Hollow rotor shaft of a robot joint's motor. Positions in mm from the front bearing's gear-side face, positive away from the gear.

- Slow-turning wire tube, 16 outside, passes right through.
- Tube's holder ends at -33.5; the shaft may not touch it.
- Seal lip for a 20 mm shaft: -31 to -27.
- Wave generator: bore 24 with two flats 22 apart, -26 to -6.
- Bearings 25 × 37 × 7: at 0 and at 42.5.
- Three screw heads at 22 mm radius reach to 9.5.
- Motor rotor: bore 40, from 13 to 40, bonded.
- Brake clutch for a 24 mm shaft: 53.6 to 58.6, between two 24 × 1.2 circlips.
- Code wheel, bore 23.92 H7, pressed on, must end at 62.2.
- 5.1 N m peak, 210 N thrust either way, 2,020 rpm.
- 100 a year.

Nine neighbours share one axis, so the shaft is one turned piece with its seats ground. C45 steel expands with the bearings, wears better than aluminium under the seal and holds circlip grooves.

It is 94.7 mm long, from -32.5 to 62.2. The 17.5 mm bore leaves 0.75 mm round the wire tube. Torque hardly matters: at the flats 5.1 N m gives about 4 MPa.

Diameters grow from both ends toward the rotor, so everything slides on from its own side: 20 for the seal, 23.96 for generator, clutch and code wheel, 25.01 for the bearings, 39.94 for the rotor with room for adhesive. A 3 mm collar locates the rotor. It starts at 10, just behind the screw heads.

The round faces centre the wave generator. The flats are milled 21.9 apart, so they drive it without fighting that fit, and retaining compound fills the play. Two grooves of 22.9 mm diameter hold the clutch between its circlips.

The part in CadQuery (millimetres):

```python
"""Shoulder shaft. z = 0 is where the joint's two axes cross; the brief's datum, the front bearing's gear-side face, lies at z = -22."""

from math import hypot
import cadquery as cq

coupling, spigot, floor = 13.5, 11.5, 10
bearing, seal = (25, 37, 7), (20, 26, 4)
shaft_end, flats, shaft_bore = 24, 22, 17.5
circlip_groove, circlip_t = 22.9, 1.2
mouth, gear_length = 79, 44
stack, winding, rotor_bore = 25, 6, 40
SHIELD_T, SHIELD_PILOT, SHIELD_LIP, WAVE_GAP, GEAR_PILOT_DEPTH, STANDOFF = 4, 2, 1.8, 0.7, 2.5, 12
STAR_T = 5
CODE_GAP = 1.8
NOSE_ROOM = 1
SLIP = 0.04
BOND = 0.06
FLAT_PLAY = 0.1  # across the shaft's flats in the wave generator; the round faces centre it and retaining compound fills the gap

# the heights of the joint's parts, worked out from the mouth of the housing inward
shoulder_z = -mouth - coupling  # where the next link's shoulder meets the output flange
output_z = shoulder_z + spigot + 1 + floor
gear_z = output_z + gear_length  # the reducer's seat on the bulkhead
front_z = gear_z + GEAR_PILOT_DEPTH + 1.5  # front bearing
stack_z = front_z + bearing[2] + 1 + winding
shield_z = stack_z + stack + winding + 1 + SHIELD_PILOT
rear_z = shield_z + SHIELD_T - SHIELD_LIP - WAVE_GAP - bearing[2]  # rear bearing, inside the end windings
star_z = shield_z + SHIELD_T + 0.4 + circlip_t  # between two circlips
board_z = shield_z + SHIELD_T + STANDOFF

nose_z = gear_z - gear_length / 2  # the front of the wave generator; from here on the shaft's nose runs in the seal
seal_z = nose_z - NOSE_ROOM - seal[2]
shaft_top = board_z - CODE_GAP


def chamfered(points):
    """A turned section's corners (r, z); a third number chamfers that corner."""
    out = []
    for before, here, after in zip([points[-1], *points], points, [*points[1:], points[0]]):
        if len(here) == 2:
            out.append(here)
            continue
        for other in (before, after):
            share = here[2] / hypot(other[0] - here[0], other[1] - here[1])
            out.append((here[0] + (other[0] - here[0]) * share, here[1] + (other[1] - here[1]) * share))
    return out


bore, _, width = bearing
end, journal, shoulder, seat = (shaft_end - SLIP) / 2, (bore + 0.01) / 2, bore / 2 + 1.3, (rotor_bore - BOND) / 2
rotor0, rotor1, nose, tip = stack_z - 1, stack_z + stack + 1, seal[0] / 2, seal_z - 1.5
collar = min(rotor0 - 2, front_z + width + 3)
rotor_shaft_section = [
    (shaft_bore / 2, tip), (nose, tip, 0.5), (nose, nose_z), (end, nose_z, 0.3), (end, front_z - 1.5), (journal, front_z - 0.5), (journal, front_z + width),
    (shoulder, front_z + width), (shoulder, collar), (seat + 1.5, collar), (seat + 1.5, rotor0), (seat, rotor0), (seat, rotor1, 0.5), (shoulder, rotor1), (shoulder, rear_z),
    (journal, rear_z), (journal, rear_z + width + 0.5), (end, rear_z + width + 1.5), (end, shaft_top, 0.3), (shaft_bore / 2, shaft_top),
]

part = cq.Workplane("XZ").polyline(chamfered(rotor_shaft_section)).close().revolve(360, (0, 0, 0), (0, 1, 0))

for z in (star_z - circlip_t, star_z + STAR_T):
    groove = (
        cq.Workplane("XY", origin=(0, 0, z - 0.05))
        .circle((shaft_end + 1) / 2)
        .circle(circlip_groove / 2)
        .extrude(circlip_t + 0.1)
    )
    part = part.cut(groove)

# the flats that drive the wave generator
flat = (
    cq.Workplane("XY", origin=(0, (flats - FLAT_PLAY) / 2, nose_z))
    .box(2 * shaft_end, shaft_end, gear_z - 2 - nose_z, centered=(True, False, False))
)
part = part.cut(flat).cut(flat.mirror("XZ"))

result = part
```
